- On the back of an overhead-wire robot a gearhead sticks out under the rear rail. This piece shields it from ropes and tools above, and people will also lift by it.
- Datum: the rail's outer face, at mid-height, above the wheel's axle.
- Rail: 25 mm high. Two M6 button-head bolts, heads 10.5 mm across, pass through it 24 mm either side of the axle. They also hold the motor's plate on the far side, and must stay tight.
- Gearhead: its housing reaches 40 mm out from the datum, and its top is 9 mm below the rail's underside.
- Lifting load: 125 N at the outer edge, up or down.
- Rain must run out. 20 a year.

A box section does the whole job: its top takes the knocks, and its inner wall is a ready flange for the bolts. I take 6063-T6, 40 × 25 with 2 mm walls. It is 40 mm deep to reach as far out as the gearhead's housing, and 25 mm high to match the rail. A 76 mm length leaves 14 mm beyond each bolt.

The bolts must clamp only the inner wall, or they would crush the hollow section. The inner wall therefore has 6.6 mm holes, and the outer wall 12 mm ones that let the 10.5 mm heads and the key through.

Lifting by the edge gives 125 × 40 = 5 N m. Over half the height that is 400 N, or 200 N a bolt, which an M6 takes easily. It is sawn and drilled. Hands will grip it, so the sawn ends and the rims of the 12 mm holes must then be deburred and broken by about 0.5 mm, which the program doesn't draw. The 6.6 mm holes are only deburred: a 0.5 mm break would take a fifth of the seat under the bolts' heads. The open ends drain.

CAD program (build123d, mm):

```python
"""Motor guard. The origin is the middle of the box section, 20 mm out from the rail's outer face; Y points away from the rail, and Z up."""

from build123d import *

Y = Vector(0, 1, 0)
CUT = Mode.SUBTRACT
ENDS = SIDES = (1, -1)
CLEAR = {3: 3.4, 4: 4.5, 5: 5.5, 6: 6.6, 8: 9}
RAIL_H = 25
WALL = 2
HANGER_BOLT = 24
GUARD_W, GUARD_L = 40, 76


def box_section(w, h, plane):
    with BuildSketch(plane) as sketch:
        Rectangle(w, h)
        Rectangle(w - 2 * WALL, h - 2 * WALL, mode=CUT)
    return sketch.sketch


def rod(d, start, way, length, mode=Mode.ADD):
    with Locations(Plane(start, z_dir=way)):
        Cylinder(d / 2, length, align=(Align.CENTER, Align.CENTER, Align.MIN), mode=mode)


def hole(d, mouth, into, depth):
    rod(d, mouth, into, depth, CUT)


def through(d, point, way):
    hole(d, Vector(point) - way * 600, way, 1200)


with BuildPart() as part:
    extrude(box_section(GUARD_W, RAIL_H, Plane.YZ), GUARD_L / 2, both=True)
    for e in ENDS:
        through(CLEAR[6], (e * HANGER_BOLT, 0, 0), Y)
        hole(12, (e * HANGER_BOLT, 0, 0), Y, GUARD_W)  # the bolt's head passes the outer wall

result = part.part
```
